- Closes a coolant tank that holds freezer packs, inside a robot's equipment bay.
- Origin: the middle of the tank's mouth, x along it, y across, in mm.
- The mouth is 348 × 156. Round it lies a steel rim, 380 × 188 outside and 6 thick, which can be tapped, under a silicone gasket 2 thick.
- The packs reach up to the lid and tend to float. The lid keeps them down.
- Two 12 mm stainless tubes pass through at x ±166, y 0, and must be tight and rigid.
- Far below, M6 nuts at x ±100, y ±96 hold the tank's feet. A socket 16 across must reach them from straight above.
- Coolant from −20 to 60 °C, at little pressure.
- 60 a year; opened only for repair.

Little pressure acts here, so the lid is a flat laser-cut sheet of 3 mm stainless 310S. It can be welded to the stainless tubes and resists the coolant.

It covers the whole rim, 380 × 188 mm with 8 mm corners. Twelve 5.5 mm holes for M5 screws follow the rim, four along each long side at 100 mm pitch and two at each end, 90 mm apart. The close pitch keeps a thin sheet pressed on the soft gasket between screws.

Two 12.4 mm holes at x ±166 take the tubes, with 0.2 mm all round for welding. The foot nuts lie just outside the long edges. Four round notches of 17 mm diameter let the socket past, so the tank can be bolted down or taken out with its lid on. The flat underside holds the packs down.

CAD program (OpenSCAD, mm):

```openscad
// Tank lid.

$fn = 96;

RIGHT = -1;
LEFT = 1;
SIDES = [RIGHT, LEFT];
TANK = [352, 160, 290];
TANK_RIM = 14;
TANK_LID_T = 3;
TANK_TUBE_D = 12;
TANK_TUBE_X = 166;
TANK_FEET = [for (x = [-100, 100], s = SIDES) [x, s * (TANK[1] / 2 + 16)]];

module holes(d, points) {
    for (p = points)
        translate(p)
            circle(d = d);
}

module rounded_plate(length, width, radius) {
    offset(r = radius)
        square([length - 2 * radius, width - 2 * radius], center = true);
}

TANK_SCREWS = concat(
    [for (x = [-150, -50, 50, 150], s = SIDES) [x, s * (TANK[1] / 2 + 8)]],
    [for (s = SIDES, y = [-45, 45]) [s * (TANK[0] / 2 + 8), y]]
);

module tank_top(hole) {
    difference() {
        rounded_plate(TANK[0] + 2 * TANK_RIM, TANK[1] + 2 * TANK_RIM, 8);
        holes(hole, TANK_SCREWS);
        holes(17, TANK_FEET);  // room for a socket on the nuts below
    }
}

linear_extrude(height = TANK_LID_T)
    difference() {
        tank_top(5.5);
        holes(TANK_TUBE_D + 0.4, [for (s = SIDES) [s * TANK_TUBE_X, 0]]);
    }
```
